Under the fixed flange of a wafer robot, a ring must clamp the outer rings of the arm's main bearings and keep their dust from the wafers. Heights count from the flange's lower face, which has six M4 threads on a 90 mm circle; the bearings lie in a 66 mm bore and begin 1 mm above that face, their outer rings reach in to 60.4 mm, and the shaft's 54.5 mm collar turns in the middle. A 113 mm disc turns with the arm 5.5 mm below the face, and its lip, from 103 to 108 mm across, rises 2 mm and needs 0.5 mm of air all round; the payload alone tilts the bearings with 6.6 N m, the chamber is at 1e-7 mbar and baked at 80 °C, and 300 rings a year are needed.

The ring has to press on the bearings before it meets the flange. Its nose therefore reaches 1.03 mm into the bore, 0.03 mm more than the bearings' distance, and the screws pull that gap closed. The screws stand on 90 mm and the nose on 66 mm, so the ring is bent a little; 304, about three times as stiff as aluminium, suits that better.

The 62.5 mm bore touches the outer ring only and clears the collar by 4 mm. The lower face carries a groove from 102 to 109 mm, 2 mm deep, in which the disc's lip runs with 0.5 mm on every side. Dust then has to climb over the lip to get out.

The disc passes 0.5 mm below, so the screw heads are sunk flush. They reach out to 99 mm, which leaves 1.5 mm of metal before the groove. The ring is turned and electropolished, to wipe clean.

The model, in build123d:

```python
"""Shoulder ring. Clamps the main bearings' outer rings; its groove takes the disc's lip. z = 0 against the flange."""

import math
from collections import namedtuple
from build123d import *

Bearing = namedtuple("Bearing", "bore outside width balls", defaults=[0])
Groove = namedtuple("Groove", "width depth")
Screws = namedtuple("Screws", "standard d length places thread_depth vented", defaults=[0, False])
FIT = 0.04
RUNNING_GAP = 0.5
FINE_EDGE = 0.3
RING_EDGE = 0.2
SUNK_SCREW = "ISO10642"
CLEARANCE = {2: 2.4, 2.5: 2.9, 3: 3.4, 4: 4.5, 5: 5.5}
SUNK_HEAD = 2.24
MAIN_BEARING, MAIN_BEARING_Z = Bearing(50, 66, 8, balls=26), 1  # a pair, back to back
MAIN_OUTER_LAND = 62.5
NIP = 0.03  # the spacers are ground to suit the pair, so that the shoulder ring meets it this much before the flange
SHOULDER_D = 113
SHOULDER_RING_T = 5
SHOULDER_CIRCLE = 90
LIP_H, SHOULDER_LIP_BORE, SHOULDER_LIP_W = 2, 103, 2.5  # dust lips: the disc's runs in a groove of the ring
LIP_GROOVE_BORE, LIP_GROOVE = SHOULDER_LIP_BORE - 2 * RUNNING_GAP, Groove(SHOULDER_LIP_W + 2 * RUNNING_GAP, LIP_H)


def polar(r, angle):
    return r * math.cos(math.radians(angle)), r * math.sin(math.radians(angle))


def circle(d, count, first=0):
    return [polar(d / 2, first + 360 * k / count) for k in range(count)]


SHOULDER_SCREWS = Screws(SUNK_SCREW, 4, 12, circle(SHOULDER_CIRCLE, count=6), thread_depth=8.5, vented=True)
DOWNWARD = (Align.CENTER, Align.CENTER, Align.MAX)
FLIP = Rot(180, 0, 0)


def underside(z):
    """A face that looks down."""
    return Pos(0, 0, z) * FLIP


def on(face, points):
    return [Pos(point) * face for point in points]


def half_section(*corners):
    """The half section of a turned piece from its corners (diameter, z) or (diameter, z, chamfer)."""
    spots = [Vector(c[0] / 2, c[1]) for c in corners]
    points = []
    for k, (corner, spot) in enumerate(zip(corners, spots)):
        neighbours = spots[k - 1], spots[(k + 1) % len(spots)]
        points += [spot + (n - spot).normalized() * corner[2] for n in neighbours] if len(corner) == 3 else [spot]
    with BuildSketch(Plane.XZ) as section:
        Polygon(*points, align=None)
    return section.sketch


def drilled(face, points, d, depth):
    with Locations(*on(face, points)):
        Cylinder(d / 2, depth, align=DOWNWARD, mode=Mode.SUBTRACT)


def cleared(face, screws, depth):
    drilled(face, screws.places, CLEARANCE[screws.d], depth)


def countersunk(face, screws, depth):
    cleared(face, screws, depth)
    with Locations(*on(face, screws.places)):
        Cone(screws.d / 2, SUNK_HEAD * screws.d / 2, (SUNK_HEAD - 1) * screws.d / 2, align=DOWNWARD, mode=Mode.SUBTRACT)


def ring_groove(face, bore, size):
    with BuildSketch(Plane(face)) as groove:
        Circle(bore / 2 + size.width)
        Circle(bore / 2, mode=Mode.SUBTRACT)
    extrude(groove.sketch, -size.depth, mode=Mode.SUBTRACT)


nose, top = MAIN_BEARING.outside - FIT, MAIN_BEARING_Z + NIP
with BuildPart() as ring:
    revolve(half_section(
        (MAIN_OUTER_LAND, -SHOULDER_RING_T, FINE_EDGE), (SHOULDER_D, -SHOULDER_RING_T, FINE_EDGE), (SHOULDER_D, 0, RING_EDGE), (nose, 0),
        (nose, top, RING_EDGE), (MAIN_OUTER_LAND, top)), Axis.Z)
    ring_groove(underside(-SHOULDER_RING_T), LIP_GROOVE_BORE, LIP_GROOVE)
    countersunk(underside(-SHOULDER_RING_T), SHOULDER_SCREWS, SHOULDER_RING_T)

result = ring.part
```
